A mobile robot charges by driving up to a dock, whose sprung pads press on two bare contacts, one above the other and 30 mm apart, at 29.4 V and 6 A. Each contact sits on a plastic pad 42 mm wide, 12 mm high and 4.2 mm thick, with 3.4 mm holes 13 mm to each side of the centre and a 6.5 mm hole in the middle, through which a 6 mm long brass spacer brings the cable lug. Nothing may interrupt the face that the dock rubs on, and 4,800 are needed a year.

The face has to stay whole, so everything is screwed from behind into blind holes. The contact is a 36 mm length sawn from 8 × 7 mm brass bar, which conducts well and taps cleanly.

Three M3 holes lie 13 mm apart. The outer two hold the bar to its pad, and the middle one clamps the cable lug on the spacer, so the current doesn't depend on a joint squeezed through plastic. The threads are 4.8 mm deep and the drilled holes 5.4 mm, which leaves about 0.85 mm of brass between the drill's point and the face.

The long edges are rounded 1 mm, so that the dock's pads slide on without catching. Nickel plating, 8 µm thick, keeps the rubbed face from tarnishing.

The model, in FreeCAD:

```python
"""Charging contact."""

import FreeCAD as App
import Part
from FreeCAD import Vector

CONTACT = (36, 7, 8)
CONTACT_SCREW_X = 13
CONTACT_THREAD = (4.8, 5.4)
TAP_DRILL = {3: 2.5, 4: 3.3, 5: 4.2, 6: 5, 8: 6.8, 10: 8.5}

length, height, width = CONTACT
bar = Part.makeBox(length, width, height, Vector(-length / 2, -width / 2, 0))
bar = bar.makeFillet(1, [e for e in bar.Edges if e.BoundBox.XLength > length - 0.01])
for x in (-CONTACT_SCREW_X, 0, CONTACT_SCREW_X):
    for d, depth in zip((3, TAP_DRILL[3]), CONTACT_THREAD):
        bar = bar.cut(Part.makeCylinder(d / 2, depth, Vector(x, 0, 0)))

result = bar
Part.show(result)
```
